- Foot of a pillar drill: it carries the column, takes work too tall for the table, and stores 9 litres of coolant.
- Heights are from the floor, positions from the spindle axis. The column's flange, 228 mm square, stands 118 mm up, centred 450 mm behind. Its four M16 screws, at ±92 mm, reach 25 mm into this part.
- The spindle nose is 1,253 mm up; 1 m must stay free below it.
- Two T-slots 18, ISO 299.
- Drilling pushes down with 12 kN and lifts the column equally: 12 kN × 564 / 206 / 2 = 16 kN on each front screw.
- Pump: 172 mm right, 484 mm behind; its flange sits at 118 mm, its 76 mm body hangs 100 mm below, and the pipe in front of it reaches 41 mm from the pump's axis. Return basket, 84 × 35 mm: 180 mm left, 484 mm behind.
- Chips and coolant everywhere; anchored to the floor.
- 300 a year.

A ribbed work face, the column's seat and a tight tank meet in this part. I make it as one iron sand casting: at 300 a year the pattern pays, and there is no weld seam round the tank to leak.

The work face lies at 130 mm, which leaves 1,123 mm under the nose. It is 20 mm thick over 12 mm ribs. The T-slots cut 30 mm deep, so the iron round them stays solid to 14 mm below their floors.

A 40 mm pillar under each M16 screw joins the tank's roof to its floor. The threaded holes go 35 mm down and the roof is 20 to 32 mm thick, so without pillars they would open into the tank.

The tank's floor is at 12 mm, 6 mm below the pump. A gutter drains into it through 3 mm holes, which hold back larger chips. Three 90 mm openings let the sand core be held and cleaned out; pump and return basket use two of them.

The part in CadQuery (millimetres):

```python
"""Base."""

import math
import cadquery as cq


def oblong(u0, u1, v0, v1, corner):
    """The corners of a rectangle, cut off at 45 degrees."""
    return [(u0 + corner, v0), (u1 - corner, v0), (u1, v0 + corner), (u1, v1 - corner), (u1 - corner, v1), (u0 + corner, v1), (u0, v1 - corner), (u0, v0 + corner)]


def polar(r, angle, centre=(0, 0)):
    return centre[0] + r * math.cos(math.radians(angle)), centre[1] + r * math.sin(math.radians(angle))


INCH = 25.4
PLATE = INCH / 4
PORT = 16
PITCH = {3: 0.5, 4: 0.7, 5: 0.8, 6: 1, 8: 1.25, 10: 1.5, 12: 1.75, 16: 2}
DRAFT = 1
HEAVY_STOCK = 4
REACH = 450  # spindle axis to column axis
BASE_HALF, BASE_FRONT, BASE_REAR, BASE_CORNER = 250, -160, 595, 55
DECK_Z, DECK_FRONT, GUTTER_Z, BASE_RIM = 118, 325, 98, 10
FACE_HALF, FACE_FRONT, FACE_REAR, FACE_Z, FACE_CORNER = 217.5, -133, 310, 130, 35
BASE_SLOT, BASE_SLOT_X = (18, 31, 12, 30), 100  # T-slot 18, ISO 299: throat, head width, head height, floor
TANK_FRONT, TANK_FLOOR, BASE_CEILING, BASE_WALL, BASE_TOP = 200, 12, 86, 14, 20
TANK_ROOMS = (TANK_FRONT, BASE_CEILING, False), (TANK_FRONT, FACE_Z - BASE_TOP, True), (DECK_FRONT + 65, DECK_Z - BASE_TOP, False)  # front, ceiling, and if in bays
BASE_RIB = 12
BASE_RIBS_Y = (-36, 79)
ANCHORS = [(side * (BASE_HALF - 18), y) for side in (-1, 1) for y in (5, 415)]
PUMP_AT, RETURN_AT, FOOT_AT = (172, 484), (-180, 484), (0, REACH)
LEVEL_EYES = [(490, z) for z in (36, 70)]  # y, z
TANK_PORT, ANCHOR_HOLE, ANCHOR_SEAT = 90, 18, 24
PORT_CAP = 100, 10  # shuts the core hole under the column against coolant mist
STRAINER_SEAT = (98, 1)
GUTTER_DRAINS, SIEVE_D = [(x + u, (FACE_REAR + DECK_FRONT) / 2) for x in (-160, 160) for u in range(-48, 49, 6)], 3  # two rows of holes that keep chips out of the tank
TANK_DRAIN = (0, TANK_FLOOR + 10)  # x, z
SLOT_ENTRIES, SLOT_ENTRY_D = [(x, FACE_REAR - 4) for x in (-BASE_SLOT_X, BASE_SLOT_X)], 32  # for the T-slot cutter
FOOT_FLANGE = 30
FOOT_BOLT = 92
TANK_SEATS = (STRAINER_SEAT, RETURN_AT), (PORT_CAP, FOOT_AT)
# screws: d, length, grip, places on the deck
FOOT_SCREWS = 16, 55, FOOT_FLANGE, [(x, REACH + y) for x in (-FOOT_BOLT, FOOT_BOLT) for y in (-FOOT_BOLT, FOOT_BOLT)]
PUMP_SCREWS = 6, 20, 8, [(PUMP_AT[0] + x, PUMP_AT[1] + y) for x in (-48, 48) for y in (-52, 52)]
RETURN_SCREWS = 6, 16, PLATE, [polar(108 / 2, a, RETURN_AT) for a in (90, 210, 330)]


def outline(points, r):
    """A polygon as a sketch, with all its corners rounded."""
    return cq.Sketch().polygon([*points, points[0]]).vertices().fillet(r)


def drafted(sketch, z0, z1, angle=DRAFT):
    """Extrudes from z0 up to z1, narrowing by a casting's draft."""
    return cq.Workplane("XY", origin=(0, 0, z0)).placeSketch(sketch).extrude(z1 - z0, taper=angle)


def bore(d, z0, z1, places, plane="XY"):
    """Cylinders from z0 to z1 along the plane's normal."""
    return cq.Workplane(plane).workplane(offset=z0).pushPoints(places).circle(d / 2).extrude(z1 - z0)


def tapped(d, depth):
    """A blind thread at its major diameter, with the core hole three pitches deeper."""
    core, floor = (d - PITCH[d]) / 2, depth + 3 * PITCH[d]
    return (
        cq.Workplane("XZ")
        .polyline([(0, 0), (d / 2, 0), (d / 2, -depth), (core, -depth), (core, -floor), (0, -floor - 0.6 * core)])
        .close()
        .revolve(360, (0, 0, 0), (0, 1, 0))
    )


def t_slot(size):
    throat, head, height, floor = size
    half = [(throat / 2, 1), (throat / 2, height - floor), (head / 2, height - floor), (head / 2, -floor)]
    return half + [(-u, v) for u, v in half[::-1]]


def base_outline(inset):
    return oblong(inset - BASE_HALF, BASE_HALF - inset, BASE_FRONT + inset, BASE_REAR - inset, BASE_CORNER - 0.6 * inset)


def base_rooms(y0, y1, bays=False):
    """The plan of the rooms between the base's ribs, or of the bays that rise from them under the work face"""
    walls = base_outline(BASE_WALL)
    rib = (56, 2 * BASE_REAR) if bays else (BASE_RIB, 2 * TANK_FRONT - BASE_RIB)
    plan = (
        cq.Sketch()
        .polygon([*walls, walls[0]])
        .push([(0, (y0 + y1) / 2)])
        .rect(2 * BASE_HALF, y1 - y0, mode="i")
        .reset()
        .push([(0, y) for y in BASE_RIBS_Y])
        .rect(2 * BASE_HALF, BASE_RIB, mode="s")
        .reset()
        .push([(-BASE_SLOT_X, 0), (BASE_SLOT_X, 0)])
        .rect(*rib, mode="s")
        .reset()
        .push(ANCHORS)
        .rect(60, 94, mode="s")
        .reset()
    )
    if bays:
        face = oblong(20 - FACE_HALF, FACE_HALF - 20, FACE_FRONT + 18, FACE_REAR - 18, FACE_CORNER - 12)
        plan = plan.polygon([*face, face[0]], mode="i").reset()
    return plan.clean().vertices().fillet(10)


def base_pattern():
    """Moulded face down, and parted at the floor."""
    rim, cast_top = BASE_HALF - BASE_RIM, DECK_Z - 2
    gutter = oblong(-rim, rim, BASE_FRONT + BASE_RIM, DECK_FRONT, BASE_CORNER - 6)
    gutter = [*gutter[:3], (rim, DECK_FRONT), (-rim, DECK_FRONT), gutter[-1]]
    face = oblong(-FACE_HALF, FACE_HALF, FACE_FRONT, FACE_REAR, FACE_CORNER)
    face = [*face[:3], (FACE_HALF, FACE_REAR), (-FACE_HALF, FACE_REAR), face[-1]]
    deck = base_outline(5.5)[3:7]
    deck = [(deck[0][0], DECK_FRONT + 3), *deck, (deck[3][0], DECK_FRONT + 3)]

    # the gutter narrows downward
    trough = drafted(outline(gutter, 7), 0, cast_top - GUTTER_Z, 2 * DRAFT).mirror("XY").translate((0, 0, cast_top))
    gutter_floor = cq.selectors.BoxSelector(
        (-BASE_HALF, BASE_FRONT, GUTTER_Z - 0.1), (BASE_HALF, BASE_REAR, GUTTER_Z + 0.1)
    )
    return (
        drafted(outline(base_outline(0), 10), -HEAVY_STOCK, cast_top)
        .faces(">Z")
        .edges()
        .fillet(3)
        .cut(trough)
        .union(drafted(outline(face, 6), GUTTER_Z, FACE_Z + HEAVY_STOCK))
        .edges(gutter_floor)
        .fillet(4)
        .union(drafted(outline(deck, 9), cast_top, DECK_Z + HEAVY_STOCK, 50))
    )


def rib_cores():
    rear = TANK_FRONT - BASE_RIB
    rooms = drafted(base_rooms(BASE_FRONT, rear), -HEAVY_STOCK, BASE_CEILING).faces(">Z").edges().fillet(5)
    bays = drafted(base_rooms(BASE_FRONT, rear, True), -HEAVY_STOCK, FACE_Z - BASE_TOP).faces(">Z").edges().fillet(5)
    arch = (
        cq.Sketch()
        .polygon([(-88, -HEAVY_STOCK), (88, -HEAVY_STOCK), (79, 5), (-79, 5), (-88, -HEAVY_STOCK)])
        .vertices(">Y")
        .fillet(6)
    )
    mouth = cq.Workplane("XZ", origin=(0, BASE_FRONT + 2 * BASE_WALL, 0)).placeSketch(arch).extrude(2 * BASE_WALL + 1)
    return rooms.union(bays).union(mouth)


def tank_core():
    pillars = bore(40, 0, DECK_Z + FOOT_FLANGE, FOOT_SCREWS[3])
    core = cq.Workplane("XY")
    for front, ceiling, bays in TANK_ROOMS:
        room = (
            cq.Workplane("XY", origin=(0, 0, TANK_FLOOR))
            .placeSketch(base_rooms(front, BASE_REAR, bays))
            .extrude(ceiling - TANK_FLOOR)
            .cut(pillars)
            .faces("|Z")
            .edges()
            .fillet(5)
        )
        core = core.union(room)
    return core.union(bore(TANK_PORT, BASE_CEILING - 6, DECK_Z + HEAVY_STOCK, [PUMP_AT, RETURN_AT, FOOT_AT]))


def anchor_cores():
    section = (
        cq.Sketch()
        .polygon([(-38, ANCHOR_SEAT), (38, ANCHOR_SEAT), (30, 76), (-30, 76), (-38, ANCHOR_SEAT)])
        .vertices("<Y")
        .fillet(7)
        .reset()
        .vertices(">Y")
        .fillet(20)
    )
    core = cq.Workplane("YZ", origin=(-19, 0, 0)).placeSketch(section).extrude(38).faces("<X").edges().fillet(4)
    turned = core.rotate((0, 0, 0), (0, 0, 1), 180)
    return [(core if x > 0 else turned).translate((x, y, 0)) for x, y in ANCHORS]


base = base_pattern()
for core in (rib_cores(), tank_core(), *anchor_cores()):
    base = base.cut(core)

for y, z in ((BASE_FRONT, -HEAVY_STOCK), (BASE_FRONT, FACE_Z), (DECK_FRONT, DECK_Z)):
    stock = cq.Workplane("XY", origin=(-BASE_HALF, y, z)).box(2 * BASE_HALF, BASE_REAR - y, HEAVY_STOCK, centered=False)
    base = base.cut(stock)

for x, y in SLOT_ENTRIES:
    slot = cq.Workplane("XZ", origin=(x, y, FACE_Z)).polyline(t_slot(BASE_SLOT)).close().extrude(y + 2 - FACE_FRONT)
    base = base.cut(slot)

base = (
    base.cut(bore(SLOT_ENTRY_D, FACE_Z - BASE_SLOT[3], FACE_Z, SLOT_ENTRIES))
    .cut(bore(ANCHOR_HOLE, 0, ANCHOR_SEAT, ANCHORS))
    .cut(bore(SIEVE_D, BASE_CEILING, GUTTER_Z + 4, GUTTER_DRAINS))
    .cut(bore(PORT, BASE_HALF - 2 - BASE_WALL, BASE_HALF - 2, LEVEL_EYES, "YZ"))
    .cut(bore(24, BASE_HALF - 2, BASE_HALF, LEVEL_EYES, "YZ"))
    .cut(bore(PORT, 2 - BASE_REAR, 2 - BASE_REAR + BASE_WALL, [TANK_DRAIN], "XZ"))
    .cut(bore(24, -BASE_REAR, 2 - BASE_REAR, [TANK_DRAIN], "XZ"))
)

for (d, depth), place in TANK_SEATS:
    base = base.cut(bore(d, DECK_Z - depth, DECK_Z, [place]))

for d, length, grip, places in (FOOT_SCREWS, PUMP_SCREWS, RETURN_SCREWS):
    thread = tapped(d, length + 2 * PITCH[d] - grip)
    for x, y in places:
        base = base.cut(thread.translate((x, y, DECK_Z)))

result = base
```
